A drone winds its hook up into this part, which must shut the hook's 30° jaw and keep it shut whichever way the hook has turned. Datum: the cord's axis, on top of a 1.5 mm tray with a 33.5 mm hole and screws 21 mm to each side. The hook is 22 mm across and 66 mm long; its jaw pivots 34 mm below its top, and the open jaw's back slopes out from 12 mm off the axis, just under the pivot, to 22 mm lower down. The hook's top stops 20.5 mm above the tray under 8 mm of foam; an M8 sensor watches its side at 8 mm height, and an 8 mm cord eye with an 11 mm flange and a 26 x 14 mm cutter lie above; the cutter reaches 21 mm from the axis, away from the drum, and is held there by two 2.2 mm tapping screws, 17 mm out and 8 mm apart. Toward the drum, a load cell's underside is 27.5 mm up; its fixed end, with two M3 screws, is at 60.5 mm, and its free end must never sag more than 1 mm. The drum's axis is at 112 mm, 27 up, with 48 mm flanges 14 mm over both and side plates 26 mm apart; slack 1 mm cord must stay on it. Forty a year.

Hook, load cell and drum must stay in line, so I make one piece that reaches all three. At forty a year, printing it in PA12 costs less than several parts and their screws.

The hook enters a round bore of 22.8 mm, 0.4 mm clear all round, so its turn doesn't matter and the jaw can open by only about 5°, which leaves its toe across the notch for the parcel's loop. A funnel, 30 mm wide at its mouth, folds the jaw on the way in. The roof above the foam seats the cord eye and extends into a shelf for the cutter, and a wall below the shelf holds the sensor.

A 3 mm rib runs from the bore to the drum. Its top lies 0.6 mm under the load cell and stops it from sagging further. A solid pier carries the cell's fixed end, and its screws pass right through to the tray. The rib ends in a shroud 0.4 mm off the drum's flanges, less than the cord's thickness, and 15 mm wide to cover both.

The model, in FreeCAD:

```python
"""Dock. The bore that takes the stowed hook, whatever way it has turned, and folds and bars it; a rib runs on under the load cell to the shroud round the drum.
z = 0 is the ground under the drone, 175.5 below the tray's top; the drum lies toward +x."""

import math
import FreeCAD as App
import Part
from FreeCAD import Vector

arm_z = 240
m3_clear = 3.4
print_play = 0.25  # a side, where a printed piece goes into another
arm_side = 18
arm_bottom = arm_z - arm_side / 2
post_pilot = 2.3
hub_t = 1.5
lower_z = arm_bottom - hub_t
tray_t, tray_z = 1.5, 174
tray_top = tray_z + tray_t
spool_x, spool_z = 112, (tray_top + lower_z) / 2
spool_flange_d = 48
shroud_gap, shroud_t, shroud_w, shroud_mouth = 0.4, 1.4, 15, (108, 158)  # round the flanges, closer than the cord is thick
cell_from = 17
cell_l = 47
cell_w = 12
cell_z = 203
cell_end = 3.5
cell_screw_dy = 3
cell_travel = 0.6
cell_screws = [(cell_from + cell_l - cell_end, s * cell_screw_dy) for s in (-1, 1)]
weight_top = 196
weight_d = 22
dock_bore, dock_wall, dock_mouth_z, dock_funnel_h, dock_mouth_d, dock_roof_t = weight_d + 0.8, 1.6, 136, 6, 33, 4
buffer_h = 8
dock_roof_z = weight_top + buffer_h
dock_top = dock_roof_z + dock_roof_t
dock_flange_d, dock_flange_t, dock_rib_t, dock_boss_d, dock_boss_h = 38, 1.5, 3, 7, 10
dock_screws = [(0, s * 21) for s in (-1, 1)]
eye_d = 8
eye_flange_d = 11
eye_flange_t = 1.5
cutter_w = 14
cutter_screws, cutter_pilot = [(-17, s * 4) for s in (-1, 1)], 1.7
stow_z = 183.5
stow_d = 8
stow_l = 30
stow_wall_x, stow_wall_t = -20, 2.5


def polar(r, angle):
    """The point r along the ray at this angle."""
    return r * math.cos(math.radians(angle)), r * math.sin(math.radians(angle))


def half_section(points):
    """A turned piece's half section from (radius, height) points."""
    corners = [Vector(r, 0, z) for r, z in points]
    return Part.Face(Part.makePolygon(corners + corners[:1]))


def plate(points, width):
    """An upright plate from (x, z) points, its width centred on y = 0."""
    corners = [Vector(x, -width / 2, z) for x, z in points]
    return Part.Face(Part.makePolygon(corners + corners[:1])).extrude(Vector(0, width, 0))


def sector(radius, start, end):
    """A wedge from the origin that covers the circle of this radius between two angles."""
    return [(0, 0), *[polar(2 * radius, start + k * (end - start) / 2) for k in range(3)]]


bore, outer, mouth, throat_z = dock_bore / 2, dock_bore / 2 + dock_wall, dock_mouth_d / 2, dock_mouth_z + dock_funnel_h
shroud_r, pier_x, wall_back = spool_flange_d / 2 + shroud_gap, cell_screws[0][0], stow_wall_x - stow_wall_t
origin, up, along_y = Vector(0, 0, 0), Vector(0, 0, 1), Vector(0, 1, 0)

# rib; its top is the load cell's overload stop
rib = plate([(0, tray_top), (spool_x, tray_top), (spool_x, cell_z - cell_travel), (0, cell_z - cell_travel)], dock_rib_t)
for x, z in ((35, 189), (77, 189)):
    window = Part.makeBox(16, dock_rib_t + 2, 16, Vector(x - 8, -dock_rib_t / 2 - 1, z - 8))
    window = window.makeFillet(5, [e for e in window.Edges if e.BoundBox.YLength > 1])
    rib = rib.cut(window)

# shroud
shroud = Part.makeCylinder(shroud_r + shroud_t, shroud_w, Vector(spool_x, -shroud_w / 2, spool_z), along_y)
shroud = shroud.cut(plate([(spool_x + x, spool_z + z) for x, z in sector(shroud_r, *shroud_mouth)], shroud_w + 2))
drum_space = Part.makeCylinder(shroud_r, shroud_w + 2, Vector(spool_x, -shroud_w / 2 - 1, spool_z), along_y)
dock = rib.fuse(shroud).cut(drum_space)

# pier under the load cell's fixed end
pier_l, pier_w = 2 * cell_end + 3, cell_w + 1
pier = Part.makeBox(pier_l, pier_w, cell_z - tray_top, Vector(pier_x - pier_l / 2, -pier_w / 2, tray_top))

# wall for the stow switch, shelf for the cutter
wall = plate([(wall_back, tray_top), (stow_wall_x, tray_top), (stow_wall_x, dock_top - 8), (0, dock_top - 8), (0, dock_top), (wall_back, dock_top)], cutter_w)

body = half_section([(0, dock_mouth_z), (mouth, dock_mouth_z), (mouth, dock_mouth_z + 1), (outer, throat_z + 1), (outer, tray_z - 3), (mouth, tray_z), (mouth, tray_top),
                     (dock_flange_d / 2, tray_top), (dock_flange_d / 2, tray_top + 0.4), (outer, tray_top + dock_flange_t), (outer, dock_top), (0, dock_top)]).revolve(origin, up, 360)

# screw bosses, one slot shape across the body
boss_r, boss_y = dock_boss_d / 2, dock_screws[1][1]
a, b = Vector(boss_r, -boss_y, tray_top), Vector(boss_r, boss_y, tray_top)
c, d = Vector(-boss_r, boss_y, tray_top), Vector(-boss_r, -boss_y, tray_top)
slot = Part.Wire([
    Part.LineSegment(a, b).toShape(),
    Part.Arc(b, Vector(0, boss_y + boss_r, tray_top), c).toShape(),
    Part.LineSegment(c, d).toShape(),
    Part.Arc(d, Vector(0, -boss_y - boss_r, tray_top), a).toShape(),
])
bosses = Part.Face(slot).extrude(Vector(0, 0, dock_boss_h))

for piece in (pier, wall, body, bosses):
    dock = dock.fuse(piece).removeSplitter()

dock = dock.cut(half_section([(0, dock_mouth_z), (mouth - 1.5, dock_mouth_z), (bore, throat_z), (bore, dock_roof_z), (eye_d / 2 + 0.15, dock_roof_z), (eye_d / 2 + 0.15, dock_top - eye_flange_t),
                              (eye_flange_d / 2 + print_play, dock_top - eye_flange_t), (eye_flange_d / 2 + print_play, dock_top), (0, dock_top)]).revolve(origin, up, 360))
dock = dock.cut(Part.makeCylinder(stow_d / 2 + print_play, stow_l, Vector(0, 0, stow_z), Vector(-1, 0, 0)))
for places, z, hole_d, depth in ((dock_screws, tray_top, post_pilot, dock_boss_h), (cell_screws, tray_top, m3_clear, cell_z - tray_top), (cutter_screws, dock_top - 8, cutter_pilot, 8)):
    for x, y in places:
        dock = dock.cut(Part.makeCylinder(hole_d / 2, depth, Vector(x, y, z)))

result = dock.removeSplitter()
Part.show(result)
```
